This part leads air from a fan onto a motor's cooling fins, and carries both the fan and the terminal box. Distances are forward of the fan's mounting face, on the motor's axis.

- Fan: 2.4 kg with its guard, duct 192 mm inside, flange 222 mm across, four M5 screws on a 210 mm circle, at top, bottom and sides; they reach 7.6 mm in.
- Motor: four M6 threads on a 199 mm circle, on the diagonals, with seats at 36 mm. Its fins end at 50 mm and measure 226 mm across, 255 mm over the diagonals.
- Terminal box: foot 137 mm wide, resting 121 mm above the axis; four M6 screws 50 mm either side of the middle, at 13 and 38 mm, reaching 10 mm in. A throat 73 × 33 mm passes down at 27 mm.
- Cable pull and knocks on the box.
- 1,200 a year.

The hood is duct and bracket at once, so it needs thick spots for threads in a thin shell. A gravity die casting in A356 gives both. Sheet would need welded posts.

It is an octagon 242 mm across with 140 mm flats, so the box's 137 mm foot has a seat over nearly its whole width. The walls are 5 mm and the back 6 mm. The mouth reaches 56 mm forward and overlaps the fins by 6 mm, 2 to 3 mm clear of them, which sends the air along the fins. The inlet is 184 mm across.

Four posts reach down to the motor's seats. Their screws lie under the fan's flange, so the heads are sunk 16 mm. Bosses behind the back give the fan's M5 threads about 10 mm.

Two ribs under the top, 13 mm wide, take the box's M6 screws, which the 5 mm wall alone could not hold. A 78 × 37 mm window clears the throat.

The model, in CadQuery:

```python
"""Hood.

z runs to the rear from the hood's mouth, so the fan's mounting face is at z = 56; y is up.
A station, such as HOOD_AT for the mouth, is a distance behind the face of the motor's front flange.
"""

import math
import cadquery as cq

ALLOY_STOCK = 1.5
IRON_DRAFT, ALLOY_DRAFT = 1.2, 1.5  # degrees
ALLOY_FILLET = 2
FRAME_END = 402
REAR_SEAT = 32
WINDOW_AT = 443
HOOD_AT, HOOD_L, HOOD_ACROSS, HOOD_FLAT, HOOD_WALL = 414, 56, 242, 140, 5
HOOD_TOP = HOOD_ACROSS / 2
HOOD_BACK_T, HOOD_OPENING_R, HOOD_SCREW_R, HOOD_POST_R, HOOD_SINK, HOOD_SINK_D = 6, 92, 99.5, 8.5, 16, 11
HOOD_WINDOW_L, HOOD_WINDOW_W = 78, 37  # clear of the box's throat
FAN_SCREW_R = 105
BOX_SCREW_X = 50
BOX_SCREW_AT = (432, 457)
BOX_THREAD = 12
METRIC = {3: (0.5, 3.4), 4: (0.7, 4.5), 5: (0.8, 5.5), 6: (1, 6.6), 8: (1.25, 9), 10: (1.5, 11), 12: (1.75, 13.5)}


def polar(r, angle):
    return r * math.cos(math.radians(angle)), r * math.sin(math.radians(angle))


def ring_of(r, count, start=0):
    return [polar(r, start + 360 * k / count) for k in range(count)]


def lean(length, degrees=IRON_DRAFT):
    """What a drafted face loses over that length."""
    return length * math.tan(math.radians(degrees))


def drill_depth(d, depth):
    """A blind thread is drilled three pitches deeper."""
    return depth + 3 * METRIC[d][0]


def tapped(d, depth):
    """A blind tapped hole from y = 0 down, with the drill's run-on and point."""
    core, floor = (d - METRIC[d][0]) / 2, drill_depth(d, depth)
    return (
        cq.Workplane("XY")
        .polyline([(0, 1), (d / 2, 1), (d / 2, -depth), (core, -depth), (core, -floor), (0, -floor - 0.6 * core)])
        .close()
        .revolve(360, (0, 0, 0), (0, 1, 0))
    )


def cones(points, z, bottom_r, top_r, height):
    """Upright cones that stand at the points, at the level z."""
    cone = cq.Solid.makeCone(bottom_r, top_r, height)
    return cq.Workplane("XY", origin=(0, 0, z)).pushPoints(points).eachpoint(lambda loc: cone.moved(loc), True)


HOOD_SCREWS = ring_of(HOOD_SCREW_R, 4, 45)
FAN_SCREWS = ring_of(FAN_SCREW_R, 4)
BOX_SCREWS = [(side * BOX_SCREW_X, station) for station in BOX_SCREW_AT for side in (-1, 1)]


def web_outline(plane, inner, outer, width):
    """The section of a rib along x: square at its foot, round at its tip."""
    tip = outer - width / 2
    return (
        plane.moveTo(tip, width / 2)
        .lineTo(inner, width / 2)
        .lineTo(inner, -width / 2)
        .lineTo(tip, -width / 2)
        .threePointArc((outer, 0), (tip, width / 2))
        .close()
    )


def drafted_web(front, rear, inner, outer, width):
    """A rib with these sizes at the level front, which grows by its draft toward the level rear."""
    grow = lean(rear - front)
    web = web_outline(cq.Workplane("XY", origin=(0, 0, front)), inner, outer, width)
    return web_outline(web.workplane(offset=rear - front), inner, outer + grow, width + 2 * grow).loft(ruled=True)


HOOD_SEAT = FRAME_END + REAR_SEAT - HOOD_AT  # where the hood's posts stand on the rear bracket
HOOD_EDGE = 2  # radius of the mouth's edge
HOOD_INSIDE = HOOD_L - HOOD_BACK_T


def octagon(inset, radius, top_stock=0):
    """The hood's section, that far inside its outline at the mouth."""
    side = HOOD_ACROSS / 2 - inset
    flat = HOOD_FLAT / 2 - inset * math.tan(math.radians(22.5))
    half = [(flat, -side), (side, -flat), (side, flat), (flat - top_stock, side + top_stock)]
    points = [*half, *[(-x, y) for x, y in reversed(half)]]
    return cq.Sketch().polygon([*points, points[0]]).vertices().fillet(radius)


def hood_casting():
    stock, taper = ALLOY_STOCK, lean(HOOD_L, ALLOY_DRAFT)
    mouth = octagon(0, 6, stock + taper)
    back = octagon(taper, 6, stock + taper).moved(cq.Location((0, 0, HOOD_L + stock)))
    casting = cq.Workplane("XY").placeSketch(mouth, back).loft(ruled=True).faces("<Z").edges().fillet(HOOD_EDGE)

    # The room that the die's core leaves: rounded at its floor, and opening with draft toward the mouth
    opening = lean(HOOD_INSIDE, ALLOY_DRAFT)
    room = (
        cq.Workplane("XY")
        .placeSketch(octagon(HOOD_WALL + taper - opening, 3 + opening))
        .extrude(HOOD_INSIDE, taper=ALLOY_DRAFT)
        .faces(">Z")
        .edges()
        .fillet(ALLOY_FILLET)
    )
    casting = casting.cut(room)

    # Air inlet, posts, fan bosses and the ribs that take the box's screws
    casting = (
        casting.cut(cones([(0, 0)], HOOD_INSIDE, HOOD_OPENING_R + 0.3, HOOD_OPENING_R, HOOD_BACK_T + stock))
        .union(cones(HOOD_SCREWS, HOOD_SEAT - stock, HOOD_POST_R - 1, HOOD_POST_R, HOOD_L - HOOD_SEAT + 2 * stock))
        .union(cones(FAN_SCREWS, HOOD_INSIDE - 4, 5.5, 6, 5))
    )
    rib = drafted_web(BOX_SCREW_AT[0] - HOOD_AT - 8, HOOD_INSIDE + 1, -HOOD_TOP + 3, -HOOD_TOP + 19, 13)
    rib = rib.rotate((0, 0, 0), (0, 0, 1), -90)
    for side in (-1, 1):
        casting = casting.union(rib.translate((side * BOX_SCREW_X, 0, 0)))
    return casting


# The back and the top are machined flat
machined = (
    cq.Workplane("XY")
    .box(2 * HOOD_ACROSS, 2 * HOOD_ACROSS, 2 * HOOD_L, centered=(True, False, False))
    .translate((0, HOOD_TOP - 2 * HOOD_ACROSS, -HOOD_L))
)
hood = hood_casting().intersect(machined)
hood = hood.cut(cq.Workplane("XY", origin=(0, 0, HOOD_SEAT)).pushPoints(HOOD_SCREWS).circle(HOOD_POST_R).extrude(-3))

rear = cq.Workplane("XY", origin=(0, 0, HOOD_L))
hood = (
    hood.copyWorkplane(rear)
    .pushPoints(HOOD_SCREWS)
    .cboreHole(METRIC[6][1], HOOD_SINK_D, HOOD_SINK, HOOD_L - HOOD_SEAT + 1)
)
hood = hood.copyWorkplane(rear).pushPoints(FAN_SCREWS).hole(5, HOOD_BACK_T + 5)

thread = tapped(6, BOX_THREAD)
for x, station in BOX_SCREWS:
    hood = hood.cut(thread.translate((x, HOOD_TOP, station - HOOD_AT)))

window = (
    cq.Workplane("XZ", origin=(0, HOOD_TOP, WINDOW_AT - HOOD_AT))
    .slot2D(HOOD_WINDOW_L, HOOD_WINDOW_W)
    .extrude(HOOD_WALL + 3)
)
hood = hood.cut(window)

result = hood
```
